From across a table, people should see where this webcam looks. The part is the trim round its lens. Datum: middle of the barrel, x along the lens, z up, mm.
- Barrel: oval section, 22.8 deep and 32 high. Its front has a recess 0.4 deep: a 30.7 disc on the lens axis, a 22.7 band from there to the top, and a 7.9 lobe at y -15.2, z -8.7.
- Barrel's lens hole: 14.6 across.
- Lens: 12 across, front rim at x 17.9. Its lock ring is 14 across and ends at x 9.5. Neither may be touched.
- A microphone listens through a 2.2 hole in the lobe's middle.
- The camera's neck, 7.5 across, enters the barrel from below. A narrower waist begins at z -13.6, and its head, 7.5 across again, ends inside at z -10.7.
- Handled by students, indoors; 6,000 a year.

A light face with a projecting snout shows the lens's direction, so the part is painted silver, with the faces to be cemented left bare. ABS moulds the curved sheet and the snout in one piece, drawn along the lens axis, and cements to a barrel of the same plastic.

The snout tapers from about 16.6 mm at the face to 15.4 mm outside. Its bore, which begins 0.3 mm ahead of the lock ring, narrows from about 14.1 to 12.5 mm and leaves 0.25 mm round the lens. It ends at x 18.1, just 0.2 mm ahead of the lens's rim, so it shields the rim without cutting into the view. A 2.5 mm radius blends it into the face.

The sheet is about 1 mm thick and follows the barrel's oval, standing 0.6 mm proud. Its outline is 0.15 mm inside the recess at the band's top end; the draft on its edge widens that gap to 0.27 mm at the front. A notch of 4.55 mm radius passes the neck with 0.8 mm to spare.

The model, in CadQuery:

```python
"""Bezel."""

import cadquery as cq

DRAFT = 0.6  # degrees, on the edge of the sheet's outline
FAR = 100  # a cut that runs right through
STEM_D = 7.5
NECK_RISE = 26
WAIST_Z = 12.4
BARREL_A = 11.4
BARREL_B = 16
BEZEL_R, STRAP_HALF, BEZEL_T, BEZEL_SINK = 15.2, 11.2, 1, 0.4
BEZEL_BED = BEZEL_SINK - 0.03
BEZEL_NOTCH_R = STEM_D / 2 + 0.8
LOBE_AT, LOBE_R, MIC_HOLE = (-15.2, -8.7), 3.8, 2.2
SNOUT_ROOT, SNOUT_FACE, SNOUT_D, SNOUT_BORE, SNOUT_BLEND = 8, 18.1, (17.2, 15.4), (14.6, 12.5), 2.5


def barrel(inset):
    """The barrel's section, so much inside its skin, run right through along y."""
    return cq.Workplane("XZ").ellipse(BARREL_A - inset, BARREL_B - inset).extrude(FAR, both=True)


def neck_notch(r):
    return cq.Workplane("XY", origin=(0, 0, WAIST_Z - NECK_RISE)).circle(r).extrude(-FAR)


def bezel_blank(height):
    """The sheet's outline, drafted: a disc, the strap's flat and the microphone's lobe."""
    disc = cq.Workplane("YZ").circle(BEZEL_R).extrude(height, taper=DRAFT)
    strap = (
        cq.Workplane("YZ")
        .center(0, (BARREL_B + 2) / 2)
        .rect(2 * STRAP_HALF, BARREL_B + 2)
        .extrude(height, taper=DRAFT)
    )
    lobe = cq.Workplane("YZ").center(*LOBE_AT).circle(LOBE_R).extrude(height, taper=DRAFT)
    return disc.union(strap).union(lobe)


def snout(sizes):
    return (
        cq.Workplane("YZ", origin=(SNOUT_ROOT, 0, 0))
        .circle(sizes[0] / 2)
        .workplane(offset=SNOUT_FACE - SNOUT_ROOT)
        .circle(sizes[1] / 2)
        .loft(ruled=True)
    )


# the seam between the snout and the sheet
blend_zone = cq.selectors.BoxSelector(
    (SNOUT_ROOT + 1, -SNOUT_D[0] / 2 - 0.4, -SNOUT_D[0] / 2 - 0.4),
    (BARREL_A + 1, SNOUT_D[0] / 2 + 0.4, SNOUT_D[0] / 2 + 0.4),
    boundingbox=True,
)

bezel = (
    bezel_blank(BARREL_A + 1)
    .intersect(barrel(BEZEL_SINK - BEZEL_T))
    .union(snout(SNOUT_D))
    .edges(blend_zone)
    .fillet(SNOUT_BLEND)
    .cut(snout(SNOUT_BORE))
    .cut(barrel(BEZEL_BED))
    .cut(neck_notch(BEZEL_NOTCH_R))
    .cut(cq.Workplane("YZ").center(*LOBE_AT).circle(MIC_HOLE / 2).extrude(FAR))
)

result = bezel
```
